This piece carries a UAV's left tail fin on a level spar and lets the fin slide off for transport. Datum: the level spar's axis where it crosses the joint with the fixed tail stub; x outboard, y aft, z up.

- Level spar: 12 mm tube, reaching x 44.
- Fin spar: 12 mm tube, to be bonded in. Its axis meets the level one at x 53, rises at 41° and sweeps back 17.5°; the tube starts 10 mm past that meeting point.
- Locating pin: 6 mm, at y 98.5, z 0, 15 mm of it on your side.
- Three-pole plug for the servo lead at y 48.5.
- Strap screw, M3, from above near x 36, y −30.

The stub has a 237 mm chord and the fin 240 mm; both are 19 mm high above the chord plane. The stub's leading edge is at y −64.5 and the fin's at y −59.5, each chord plane 6 mm under its spar's axis. The fin's skins are 0.8 mm thick and start 40 mm up the 41° slope from where the axes meet. The outside must blend between them. The fin carries 80 N, which puts 24 N m on the joint. Outdoors, at sea; 100 a year.

Two tubes meet here at a compound angle inside a curved skin. I print it in ASA, because the crossing bores would be awkward to mould or mill and 100 a year is few.

The outside bends through 41° on a 40 mm radius. A 10 mm spigot enters the fin's skins. Most of the shell is 1.2 mm thick, but from 14 mm ahead of the level spar to 24 mm behind it the root is solid from skin to skin, and everything prints at full density. That block passes the moment from one tube to the other. Over 44 mm of engagement, 24 N m presses the bore with about 6 MPa.

Both tube bores are 12.25 mm. A 6 mm rib along the joint ties the block to the pin, which stops the fin turning about its spar. A 28 × 11 mm window in that rib passes the plug, and a boss holds the insert for the strap screw.

CAD program (build123d, mm):

```python
"""Port fin root."""

import math
from functools import cache
from build123d import *

BOND = 0.1
PRINTED_WALL = 1.2
INSERT_D, INSERT_DEPTH, BOSS_D = 4, 5, 9  # for an M3 insert
SKIN = 0.8
TOP_SLOPE, FLAT_SLOPE, EDGE = 0.2, 0.034, 1  # the straight faces that end in the trailing edge, and half its thickness
FIN = dict(span=460, root=(0, 240, 19), tip=(170, 348, 16.5), spar=((72, 6), (217, 5.2)), surface=(24, 440), arm=182, brackets=(285, 131), play=(1.5, 2))
STRAP_REACH = 22
SPIGOT = 10
FIN_ANGLE = 41
TAIL_Z = 160
KNEE_X = 172
KNEE_R = 40
FIN_START = 42
FIN_Y = 642
TAIL_SPAR = dict(d=12, wall=2.5, half=161, pin_y=800, lead_y=750)
FIN_SEAM_X, FIN_STRAP, FIN_PIN_L = 117, (131, 672), 30  # where a fin parts from its stub; the middle of its lock strap
FIN_SPAR = dict(d=12, wall=1, start=-30, end=440)
KNEE_BLOCK = dict(ahead=14, behind=24)  # a fin's root is solid from skin to skin this far from the tail spar
SEAM_RIB = dict(t=6, window=(28, 11))  # from that block to the fin's pin; the servo's plug passes its window


def between(rows, at):
    """The row at this station, on smooth curves through the rows that never overshoot them."""
    k = max(0, min(sum(r[0] <= at for r in rows) - 1, len(rows) - 2))
    step = rows[k + 1][0] - rows[k][0]
    t = min(max((at - rows[k][0]) / step, 0), 1)
    past = at - rows[k][0] - t * step

    def slope(j, i):
        near = [(rows[m + 1][i] - rows[m][i]) / (rows[m + 1][0] - rows[m][0]) for m in (j - 1, j) if 0 <= m < len(rows) - 1]
        return 2 * near[0] * near[-1] / (near[0] + near[-1]) if near[0] * near[-1] > 0 else 0

    return [(1 + 2 * t) * (1 - t) ** 2 * rows[k][i] + t * (1 - t) ** 2 * step * slope(k, i) + t * t * (3 - 2 * t) * rows[k + 1][i]
            + t * t * (t - 1) * step * slope(k + 1, i) + past * slope(k + (past > 0), i) for i in range(1, len(rows[0]))]


def stations(first, last, count):
    return [first + (last - first) * k / count for k in range(count + 1)]


def aerofoil(lead, trail, height, depth, upper, tail=EDGE, slope=TOP_SLOPE):
    """(y, z) along one face of a flat-bottomed aerofoil: its curved part from the nose on, then the trailing edge."""
    chord = trail - lead
    if upper:
        straight = min(0.66 * (height - tail) / slope, 0.36 * chord)
        join = Vector(trail - straight, tail + slope * straight)
        crest, lean = Vector(lead + 0.33 * chord, height), Vector(1, -slope) * 0.2 * straight
        spans = [(Vector(lead, 0), Vector(lead, 0.55 * height), Vector(lead + 0.15 * chord, height), crest),
                 (crest, crest + Vector(0.17 * chord, 0), join - lean, join)]
    else:
        flat = lambda f: Vector(trail - f * chord, -tail - (depth - tail) * f / 0.78)
        spans = [(Vector(lead, 0), Vector(lead, -0.8 * depth), flat(0.92), flat(0.78))]
    curve = lambda s, t: s[0] * (1 - t) ** 3 + s[1] * 3 * t * (1 - t) ** 2 + s[2] * 3 * t * t * (1 - t) + s[3] * t ** 3
    return [curve(spans[0], t) for t in stations(0, 1, 8)] + [curve(s, t) for s in spans[1:] for t in stations(0, 1, 5)[1:]] + [Vector(trail, tail if upper else -tail)]


def inside(face_at, x, inset, upper, short=0):
    """The points of an aerofoil's face at station x, moved in by a wall; face_at gives them for any station."""
    here, inner, outer = ([Vector(at, p.X, p.Y) for p in face_at(at)] for at in (x, x - 0.5, x + 0.5))
    moved = []
    for k, p in enumerate(here):
        along = Vector(0, 0, 1 if upper else -1) if k == 0 else here[-1] - here[-2] if k >= len(here) - 2 else here[k + 1] - here[k - 1]
        across = outer[k] - inner[k]
        normal = across.cross(along).normalized() * (1 if upper else -1)
        moved.append(p - normal * inset + across * normal.X * inset)
    return moved[:-1] + [moved[-1] - (moved[-1] - moved[-2]).normalized() * (inset + short)]


def face_edges(points):
    return [Edge.make_spline(points[:-1], parameters=list(range(len(points) - 1))), Edge.make_line(points[-2], points[-1])]


def pointing(at, way, x_dir=None):
    return Plane(origin=at, x_dir=x_dir, z_dir=way).location


def point(place, *at):
    return (place * Pos(*at)).position


def on_skin(form, x, y, upper=True):
    """The place on a form's skin above or below this spot, its z pointing out."""
    hits = form.find_intersection_points(Axis((x, y, -500), (0, 0, 1)))
    at, normal = (max if upper else min)(hits, key=lambda h: h[0].Z)
    normal = normal if (normal.Z > 0) == upper else -normal
    return pointing(at, normal, Vector(0, 1, 0).cross(normal))


def rod(start, end, d):
    way = Vector(end) - Vector(start)
    return Solid.make_cylinder(d / 2, way.length, Plane(origin=start, z_dir=way))


FIN_AT = Pos(KNEE_X, FIN_Y, TAIL_Z) * Rot(0, -FIN_ANGLE, 0) * Pos(FIN_START, 0, 0)


def spar_point(panel, x):
    (y0, z0), (y1, z1) = panel["spar"]
    return Vector(x, y0 + (y1 - y0) * x / panel["span"], z0 + (z1 - z0) * x / panel["span"])


KNEE = point(FIN_AT, *spar_point(FIN, FIN["spar"][0][1] * math.tan(math.radians(FIN_ANGLE / 2)) - FIN_START))  # where fin spar and tail spar meet


def foil(face_at, x=0, inset=0, short=0):
    """A whole aerofoil at station x; face_at(x, upper) gives the points of its faces."""
    upper, lower = (inside(lambda at: face_at(at, u), x, inset, u, short) for u in (True, False))
    lower[0] = upper[0]
    return Face(Wire([*face_edges(upper), Edge.make_line(upper[-1], lower[-1]), *face_edges(lower)]))


def sweep_of(panel):
    return math.atan2(panel["tip"][1] - panel["root"][1], panel["span"])


def sizes_at(panel, x):
    return [a + (b - a) * x / panel["span"] for a, b in zip(panel["root"], panel["tip"])]


def panel_foil(panel, lead, trail, height, upper):
    lean = math.cos(sweep_of(panel))
    return aerofoil(lead, trail, height, EDGE + 0.78 * (trail - lead) * FLAT_SLOPE * lean, upper, EDGE, TOP_SLOPE * lean)


def plain_foil(panel, sizes, inset=0, short=0):
    """An aerofoil of the panel's family in the plane x = 0."""
    return foil(lambda at, upper: panel_foil(panel, *sizes, upper), 0, inset, short)


def fitted_foil(panel, first, last, play=BOND):
    """The aerofoil that fits inside the skins all the way between two stations."""
    a, b = sizes_at(panel, first), sizes_at(panel, last)
    return plain_foil(panel, (max(a[0], b[0]) + 0.2, min(a[1], b[1]), min(a[2], b[2])), SKIN + play + 0.004 * abs(a[0] - b[0]) * SPIGOT, 14)


def lead_way(panel, x):
    """Where the servo's lead passes a rib."""
    lead, trail, height = sizes_at(panel, x)
    return Vector(x, lead + 0.56 * (trail - lead), 0.27 * height)


def hollow_foil(panel, sizes):
    """The hollow in a printed spigot or tip."""
    lead, trail, height = sizes
    return Pos(0, 0, 2) * plain_foil(panel, (lead + 6, trail - 26, height - 4.4))


FIN_ROOT = (FIN["root"][0] - 5, FIN["root"][1] - 8, FIN["root"][2])  # the aerofoil where it lies level
FIN_GAP = 0.4


def level_foil(last, inset=0, short=0):
    """The level part of the port fin's root, from inside the body out to this x."""
    with BuildPart() as form:
        extrude(Pos(last, FIN_Y, TAIL_Z) * plain_foil(FIN, FIN_ROOT, inset, short), last - 60, dir=(-1, 0, 0))
    return form.part


def level(first, last, y, d):
    return rod((first, y, KNEE.Z), (last, y, KNEE.Z), d)


def level_web(first, last, y):
    return Solid.make_box(last - first, 2, 60, Plane((first, y - 1, 135)))


FIN_STRAP_AT = on_skin(level_foil(KNEE_X), *FIN_STRAP)
FIN_SCREWS = [FIN_STRAP_AT * Pos(end * STRAP_REACH, 0, 0) for end in (-1, 1)]  # in the stub, and in the fin


def boss_under(place, d, depth):
    return rod(point(place, 0, 0, 2), point(place, 0, 0, -depth), d)


@cache
def make_port_fin_root():
    """Bends the fin down to the level tail spar, on which it slides.

    In the fin's coordinates: x out along the fin, y aft, z square to its chord plane. The brief's datum lies there at (-79.5, 59.5, 40.7).
    FIN_SEAM_X, FIN_STRAP and TAIL_SPAR count from the aircraft's origin, from which that datum is at (117, 701.5, 166.1)."""
    angle, back, pin_end = math.radians(FIN_ANGLE), FIN_AT.inverse(), FIN_SEAM_X + FIN_PIN_L / 2
    tangent, bend = KNEE_R * math.tan(angle / 2), KNEE_R * angle
    straight = FIN_START - tangent
    seam = straight + bend + KNEE_X - tangent - FIN_SEAM_X - FIN_GAP
    rows = [(0, *FIN["root"]), (straight + bend, *FIN_ROOT), (seam + 2, *FIN_ROOT)]

    def place(run):
        turn = min(max(run - straight, 0) / KNEE_R, angle)
        return Pos(-min(run, straight), 0, KNEE_R) * Rot(0, math.degrees(turn), 0) * Pos(-max(run - straight - bend, 0), 0, -KNEE_R)

    def bent(first, last, inset=0, short=0):
        ends = (first, straight, straight + bend, last)
        return [Solid.make_loft([(place(run) * plain_foil(FIN, between(rows, run), inset, short)).outer_wire() for run in stations(a, b, 4)]) for a, b in zip(ends, ends[1:])]

    with BuildPart() as seam_rib:
        with BuildSketch(Plane.YZ.offset(FIN_SEAM_X + FIN_GAP)):
            with Locations((KNEE.Y, KNEE.Z)):
                Rectangle(TAIL_SPAR["pin_y"] - KNEE.Y, 60, align=(Align.MIN, Align.CENTER))
            with Locations((TAIL_SPAR["lead_y"], KNEE.Z)):
                SlotOverall(*SEAM_RIB["window"], mode=Mode.SUBTRACT)
        extrude(amount=SEAM_RIB["t"], both=True)
    with BuildPart() as room:
        add(bent(2, seam + 2, PRINTED_WALL, 16))
        with Locations((0, KNEE.Y - KNEE_BLOCK["ahead"] - FIN_Y)):
            Box(400, KNEE_BLOCK["ahead"] + KNEE_BLOCK["behind"], 400, align=(Align.CENTER, Align.MIN, Align.CENTER), mode=Mode.SUBTRACT)
        add([back * seam_rib.part, back * level(60, pin_end + 4, TAIL_SPAR["pin_y"], 10), back * boss_under(FIN_SCREWS[1], BOSS_D, 30)], mode=Mode.SUBTRACT)
        add(back * level_web(55, pin_end + 3, TAIL_SPAR["pin_y"]), mode=Mode.SUBTRACT)
    with BuildPart() as pocket:
        extrude(hollow_foil(FIN, (sizes_at(FIN, SPIGOT)[0], *FIN["root"][1:])), SPIGOT, dir=(1, 0, 0))
        add(rod(spar_point(FIN, -5), spar_point(FIN, 20), 24), mode=Mode.SUBTRACT)
    with BuildPart() as root:
        add(bent(BOND, seam))
        extrude(Pos(-BOND, 0, 0) * fitted_foil(FIN, 0, SPIGOT), SPIGOT + BOND, dir=(1, 0, 0))
        add([room.part, pocket.part], mode=Mode.SUBTRACT)
        add([back * level(50, TAIL_SPAR["half"] + 0.3, KNEE.Y, TAIL_SPAR["d"] + 0.25), back * level(50, pin_end + 0.3, TAIL_SPAR["pin_y"], 6.2),
             rod(spar_point(FIN, FIN_SPAR["start"] - 0.2), spar_point(FIN, 20), FIN_SPAR["d"] + 0.25), back * boss_under(FIN_SCREWS[1], INSERT_D, INSERT_DEPTH + 0.5),
             rod(lead_way(FIN, -8), lead_way(FIN, 16), 9)], mode=Mode.SUBTRACT)
    return root.part


result = make_port_fin_root()
```
